The lid closes a leaf filter's drum, which stands under a vacuum of up to 38 kPa outdoors. It sits on a gasket on a ring of 346 mm outside and 288 mm bore, with six M6 threads on a 316 mm circle. Two steel pipe stubs, 110 mm outside and 104 inside, are to stand on it. From the drum's centre, the air inlet is at x 54, y -68 and the outlet at x -36, y 48. A 1.2 kg filter cartridge hangs below the outlet, on its axis. A rod with an M6 thread in its top draws the cartridge's gasket up against the lid, and air must still pass. That rubber gasket is a ring of 140 mm outside and 114 mm inside, and the rod's length sets its squeeze, from 5 mm to 4. Five lids a year.

The lid must stay flat on its gasket under 38 kPa, which presses on it with about 2.5 kN over the ring's bore. A plain 6 mm disc of S235 would see 1.24 x 0.038 x 158² / 6² = 33 MPa. The two large holes raise that, but even three times as much stays under half of the yield strength.

It is laser-cut to 346 mm, the ring's own size, with six 6.6 mm screw holes. The pipe holes are 105 mm: wider than the stubs' bore, so no edge stands in the air, and narrower than their outside, so each stub stands on the plate for welding.

Across the outlet hole the laser leaves a bridge 16 mm wide with a 6.6 mm hole in its middle. The rod hangs from it by one screw, and about four fifths of the hole stays open.

The gasket's squeeze pulls on the middle of this bridge, where 9.4 x 6 mm of steel is left beside the screw hole, a section modulus of 56 mm³. Held at both ends over 105 mm, it reaches half of the yield strength at 8 x 117 x 56 / 105 = 500 N. A gasket of solid rubber, with a modulus of about 3 MPa, would push back with 0.2 x 3 x 5190 mm² = 3.1 kN and bend the bridge for good. So the bridge does not suit such a gasket, and the cartridge's designer is asked for one of soft cellular rubber that takes at most 0.09 MPa at a squeeze of a fifth, or 470 N. With the cartridge's own weight of 12 N the bridge then bears 482 N, within its 500 N.

CAD program (CadQuery, mm):

```python
"""Filter lid."""

import cadquery as cq

CLEAR = {3: 3.4, 4: 4.5, 5: 5.5, 6: 6.6, 8: 9, 10: 11, 12: 13.5, 16: 17.5, 20: 22}
FILTER_D = 340
FILTER_T = 6
BRIDGE_W = 16  # bears 500 N: enough for a cartridge gasket of soft cellular rubber, not of solid rubber
DUCT = (110, 3)
SPIGOTS = [(54, -68), (-36, 48)]


def make_filter_lid():
    lid = (
        cq.Workplane("XY")
        .circle((FILTER_D + 6) / 2)
        .extrude(FILTER_T)
        .cut(
            cq.Workplane("XY")
            .pushPoints(SPIGOTS)
            .circle((DUCT[0] - 2 * DUCT[1] + 1) / 2)
            .extrude(FILTER_T)
        )
    )
    bridge = cq.Workplane("XY").center(*SPIGOTS[1]).rect(BRIDGE_W, DUCT[0]).extrude(FILTER_T)
    screws = (
        cq.Workplane("XY")
        .polarArray((FILTER_D - 24) / 2, 0, 360, 6)
        .circle(CLEAR[6] / 2)
        .extrude(FILTER_T)
    )
    spigot_screw = cq.Workplane("XY").center(*SPIGOTS[1]).circle(CLEAR[6] / 2).extrude(FILTER_T)
    return lid.union(bridge).cut(screws).cut(spigot_screw)


result = make_filter_lid()
```
